The front insulator of a 30 A, 250 V female connector receives a NEMA L6-30 plug, keeps three poles apart at 1,500 V and holds the plug against 133 N. Blades up to 27 mm long enter between radii 11.5 and 14 mm, at 28.5–71°, 141.5–193.5° and 243–295° (ground, with an inward tab), and hook behind a 4 mm ledge. Heights run forward from the joint with the rear housing, whose bore is 22.2 mm and rim 23.9 mm in radius, with a tab 5.4 x 3 mm at 270°. Brass contacts at 41°, 163.5° and 265° are channels of 1 mm strip, open on the side of the smaller angles, within radii 9–16 mm and 12.8 mm of width from −2.2 to 5.4 mm; their leaves reach 24.5 mm. Three 3 x 50 screws at 17.5 mm radius (90°, 210°, 330°), threaded only over their last 12 mm and 2.3 mm thick above, need 8 mm of thread below −12.2 mm and must stay captive. A terminal holder bears at −3 mm, its central 3 x 30 screw seated at −6 mm. V-0 material; 100,000 yearly.

Flame-retardant PA6 makes an insulating cup with 2.8 mm walls, moulded with its pockets cored from the rear and its slots from the face. The face stands at 33.5 mm, so a 27 mm blade stops 1.1 mm short of the contact's channel. It is 4 mm thick, which is the ledge the hooks need, and 45° chamfers lead the blades in.

Ribs 1.2 mm thick locate each contact, part the poles and keep the leaves from being overspread. A lip beside each contact takes side loads from the plug.

The screw heads seat at 29.8 mm, in counterbores 3.7 mm deep, which puts the tips 8 mm into the housing's thread. Under each head is a 2.7 mm keeper hole: the 3 mm thread is driven through once, then trapped. Tubes carry the screws on to −12 mm, insulated from the contacts.

The central hub gives the holder's screw 7 mm of thread. A spigot of 22 mm radius centres the body in the housing, and a notch takes the tab.

The model, in FreeCAD:

```python
"""Contact body."""

import FreeCAD as App
import Part
from FreeCAD import Vector
from math import cos, radians, sin, tan

DRAFT = 0.5
SLOPE = tan(radians(DRAFT))
SHUT_OFF = 3  # draft where steel shuts on steel
PLAY = 0.2  # between mouldings
ROOT = 0.5  # how far a rib runs into its wall
BODY_H = 33.5
FACE_R, FACE_EDGE = 23.35, 1
SLOT_IN, SLOT_OUT, SLOT_LEAD = 11.5, 14, 0.7
SLOTS = {"X": (141.5, 193.5), "Y": (28.5, 71), "G": (243, 295)}
NOTCH_W, NOTCH_H = 2.7, 4.7  # takes the tab of the ground blade
NOTCH_TURN = 7  # degrees of the ground slot that lie within the notch
POLE_LAG = 30  # from the end of its slot, each contact grips its blade before and after a twist of 15 to 25 degrees
POLES = {name: end - POLE_LAG for name, (_, end) in SLOTS.items()}
LEDGE = 4  # the blades hook under the face
BODY_WALL, SPIGOT_R, SPIGOT_H = 2.8, 22, 3
HUB_R, RIB_T, GUIDE_IN, GUIDE_OUT = 3.2, 1.2, 13.5, 20.2
WALL_SHIFT = 1.3  # the parting walls stand clear of the ground blade's tab at full twist
LEAF_STOP, BLADE_STOP = 8, 4.4
SCREW_CIRCLE, SCREW_ANGLES = 17.5, (90, 210, 330)
SINK_D, SINK_DEPTH, SINK_LEAD = 5.7, 3.7, 0.5
TUBE_R, TUBE_END, TUBE_REACH, TUBE_WALL, COLLAR_R, WEB_T = 3.2, -12, 21.4, 1.4, 4.4, 2
TAB_W, TAB_H = 5.4, 3
STRIP = 1
BASE_OUT = 16
BASE_W = 12.8
PILOT_3 = 2.4
CLEAR_3 = 3.4
PILOT_LEAD, CORE_W = 0.4, 2.2
KEEPER_D = 2.7
HUB_CLEAR = 17
CEILING = BODY_H - LEDGE
SEAT_Z = BODY_H - SINK_DEPTH
BODY_R = FACE_R + BODY_H * SLOPE
TAIL_X = BASE_OUT - STRIP
ORIGIN, AXIS = Vector(0, 0, 0), Vector(0, 0, 1)


def outward(angle, r=1, z=0):
    return Vector(r * cos(radians(angle)), r * sin(radians(angle)), z)


def around(part, angles):
    """Copies of the part, turned about the axis."""
    return [part.rotated(ORIGIN, AXIS, a) for a in angles]


def span(x0, x1, width, z0, z1, draft=DRAFT, y=0, upright=False):
    """A block from x0 to x1; it narrows from z0 to z1, or widens if the draft is negative.

    Its end at x0 can be left upright."""
    length, height = x1 - x0, abs(z1 - z0)
    inset = height * tan(radians(draft))
    block = Part.makeWedge(
        0, 0, -width / 2, inset - width / 2, 0 if upright else inset,
        length, height, width / 2, width / 2 - inset, length - inset,
    )
    block.rotate(ORIGIN, Vector(1, 0, 0), 90 if z1 > z0 else -90)
    block.translate(Vector(x0, y, z0))
    return block


def disc(r, z0, z1, draft=DRAFT, x=0, turn=360):
    """A round of radius r at z0; it narrows on the way to z1, or widens if the draft is negative."""
    end_r = r - abs(z1 - z0) * tan(radians(draft))
    (low, low_r), (high, high_r) = sorted([(z0, r), (z1, end_r)])
    return Part.makeCone(low_r, high_r, high - low, Vector(x, 0, low), AXIS, turn)


def keyhole(r, reach, z0, z1, draft=DRAFT):
    """Round about a face screw, and straight from there outward."""
    inner = disc(r, z0, z1, draft, SCREW_CIRCLE, 180).rotated(Vector(SCREW_CIRCLE, 0, 0), AXIS, 90)
    return inner.fuse(span(SCREW_CIRCLE, reach, 2 * r, z0, z1, draft, upright=True)).removeSplitter()


def blade_slot(name, z0, z1, draft=DRAFT):
    start, end = SLOTS[name]
    first = start + NOTCH_TURN if name == "G" else start
    inset = abs(z1 - z0) * tan(radians(draft))
    # both sides of the sector move in by the inset as it shifts along its middle
    shift = outward((first + end) / 2, inset / sin(radians(end - first) / 2), z1 - z0)
    centre = Vector(0, 0, z0)
    sector = Part.makePolygon(
        [centre, outward(first, 2 * SLOT_OUT, z0), outward(end, 2 * SLOT_OUT, z0), centre]
    )
    opening = Part.Face(sector).extrude(shift)
    opening = opening.cut(disc(SLOT_IN, z0, z1, -draft))
    if name == "G":
        corner = outward(start, SLOT_OUT)
        notch = span(corner.x, corner.x + NOTCH_W, 2 * NOTCH_H, z0, z1, draft, corner.y)
        opening = opening.fuse(notch).removeSplitter()
    return opening.common(disc(SLOT_OUT, z0, z1, draft))


def tab_notch(reach=BODY_R + 2):
    top = TAB_H + PLAY
    return (
        span(0, reach, TAB_W + 2 * PLAY, 0, top, SHUT_OFF)
        .rotated(ORIGIN, AXIS, -90)
        .cut(disc(SPIGOT_R, 0, top, -SHUT_OFF))
    )


inner_r, guide_y = BODY_R - BODY_WALL, BASE_W / 2 + PLAY + RIB_T / 2

# walls that part the three poles, and the tubes of the face screws, which key the retainer
body = disc(HUB_R, -SPIGOT_H, CEILING, -DRAFT).rotated(ORIGIN, AXIS, POLES["Y"])  # its seam lies within a rib
for part in (
    span(0, SCREW_CIRCLE, RIB_T, -SPIGOT_H, CEILING, -DRAFT, -WALL_SHIFT),
    keyhole(TUBE_R, TUBE_REACH, TUBE_END, CEILING, -DRAFT),
    keyhole(COLLAR_R, inner_r + ROOT, SEAT_Z - WEB_T, CEILING, -DRAFT),
):
    body = body.fuse(around(part, SCREW_ANGLES)).removeSplitter()

# a lip in line with the slot's outer wall takes a side load off the leaves, and holds the contact's edge
lip = span(
    GUIDE_IN - ROOT, TAIL_X - PLAY, guide_y - BLADE_STOP, -SPIGOT_H, CEILING, -DRAFT, -(guide_y + BLADE_STOP) / 2
).cut(disc(SLOT_OUT + BODY_H * SLOPE, -SPIGOT_H, CEILING))

# ribs that locate each contact and keep its leaves from being overspread
for part in (
    lip,
    span(0, LEAF_STOP, RIB_T, -SPIGOT_H, CEILING, -DRAFT),
    span(BASE_OUT + PLAY, inner_r + ROOT, RIB_T, -SPIGOT_H, CEILING, -DRAFT),
    span(GUIDE_IN, GUIDE_OUT, RIB_T, -SPIGOT_H, CEILING, -DRAFT, guide_y),
    span(GUIDE_IN, GUIDE_OUT, RIB_T, -SPIGOT_H, CEILING, -DRAFT, -guide_y),
):
    body = body.fuse(around(part, POLES.values())).removeSplitter()

profile = [
    Vector(0, r, z)
    for r, z in (
        (0, BODY_H), (0, CEILING), (inner_r - (CEILING + SPIGOT_H) * SLOPE, CEILING), (inner_r, -SPIGOT_H),
        (SPIGOT_R, -SPIGOT_H), (SPIGOT_R, 0), (BODY_R, 0), (FACE_R, BODY_H),
    )
]
cup = Part.Face(Part.makePolygon(profile + profile[:1])).revolve(ORIGIN, AXIS, 360)
cup = cup.makeFillet(
    FACE_EDGE,
    [e for e in cup.Edges if isinstance(e.Curve, Part.Circle) and e.CenterOfMass.z > CEILING - 1],
)
body = body.fuse(cup).removeSplitter()

# blade slots
for name in SLOTS:
    body = body.cut(blade_slot(name, BODY_H - SLOT_LEAD, CEILING))
    body = body.cut(blade_slot(name, BODY_H - SLOT_LEAD, BODY_H, -45))

# face screws: counterbore, keeper hole and cored tube
for part in (
    disc(SINK_D / 2, SEAT_Z, BODY_H, -DRAFT, SCREW_CIRCLE),
    disc(CLEAR_3 / 2, SEAT_Z - WEB_T, TUBE_END, -DRAFT, SCREW_CIRCLE),
    span(SCREW_CIRCLE, TUBE_REACH - TUBE_WALL, CORE_W, SEAT_Z - WEB_T, TUBE_END, -DRAFT),
    Part.makeCylinder(KEEPER_D / 2, WEB_T, Vector(SCREW_CIRCLE, 0, SEAT_Z - WEB_T)),
):
    body = body.cut(around(part, SCREW_ANGLES))
body = body.removeSplitter()
face = max(body.Faces, key=lambda f: f.CenterOfMass.z)
body = body.makeChamfer(
    SINK_LEAD,
    [e for e in face.Edges if isinstance(e.Curve, Part.Circle) and e.Curve.Radius < SINK_D],
)

# retainer screw
body = (
    body.cut(disc(CLEAR_3 / 2, HUB_CLEAR, -SPIGOT_H, -DRAFT))
    .cut(disc(PILOT_3 / 2, HUB_CLEAR, CEILING))
    .cut(disc(PILOT_3 / 2 + PILOT_LEAD, HUB_CLEAR, HUB_CLEAR + 2 * PILOT_LEAD, 45))
)

# notch for the shell's tab
body = body.cut(tab_notch())

result = body.removeSplitter()
Part.show(result)
```
